- Back wall of a robot's upper housing, with the opening for a removable grille. 1,200 a year.
- Datum: middle of the panel's lower edge, which stands on an ABS collar.
- Left and right it is bonded into ABS side pieces 310 mm apart, each with a groove 3 mm deep and 4.3 mm wide.
- At 270 mm height it meets the edge of the top cover.
- The grille is 280 x 104 mm, centred at 53 mm height. A lip of 243.4 x 91.4 mm on its back must enter the opening.
- Four M4 thumb screws, reaching about 5 mm past the grille, hold it at ±131, ±36 from its centre. They are undone daily by hand.
- Behind it, two valve handles at x ±94, height 54 mm, must be within reach.
- Wiped with disinfectant; run-off must stay outside.

The collar and the side pieces are ABS, so an ABS panel bonds to them and its seams can be sealed against run-off. It is flat, and is CNC routed from 4 mm sheet, which leaves 0.15 mm each side in the groove for adhesive. A laser would melt the edges of ABS and give off toxic fumes, hydrogen cyanide among them.

The width is 316 mm, the 310 mm between the side pieces plus 3 mm in each groove. The height is 270 mm.

The opening, 244 x 92 mm with R4 corners, gives the grille's lip 0.3 mm all round, so the lip locates the grille and the screws only hold it. Both valve handles lie well inside. A strip of 7 mm remains below the opening, and it is bonded to the collar along its whole length.

Threads cut in ABS would wear out under daily use. The four screw holes are therefore 5 mm, for M4 metal inserts melted in. They stand 6.5 mm from the opening's edge, under the grille's rim.

CAD program (FreeCAD, mm):

```python
"""Rear panel."""

import FreeCAD as App
import Part
from FreeCAD import Vector


def four(x, y):
    return [(x, -y), (-x, -y), (x, y), (-x, y)]


PANEL = 4
COLLAR_TOP = 372
HOUSING = 376
CHEEK_DEPTH = 25
CHEEK_X = HOUSING / 2 - CHEEK_DEPTH
LINER_T = 8
GROOVE_DEPTH = 3
LINER_X = CHEEK_X - LINER_T
PANEL_W = 2 * (LINER_X + GROOVE_DEPTH)
COVER_Z = 642
GRILLE_Z = 425
GRILLE_OPENING = (244, 92, 4)
GRILLE_SCREWS = four(131, 36)
GRILLE_INSERT = 5  # for M4

panel = Part.makeBox(PANEL_W, COVER_Z - COLLAR_TOP, PANEL, Vector(-PANEL_W / 2, 0, 0))

grille_y = GRILLE_Z - COLLAR_TOP
width, height, radius = GRILLE_OPENING
opening = Part.makeBox(width, height, PANEL, Vector(-width / 2, grille_y - height / 2, 0))
corners = [e for e in opening.Edges if e.BoundBox.ZLength > PANEL / 2]
opening = opening.makeFillet(radius, corners)

screws = [
    Part.makeCylinder(GRILLE_INSERT / 2, PANEL, Vector(x, grille_y + y, 0))
    for x, y in GRILLE_SCREWS
]

result = panel.cut([opening] + screws)
Part.show(result)
```
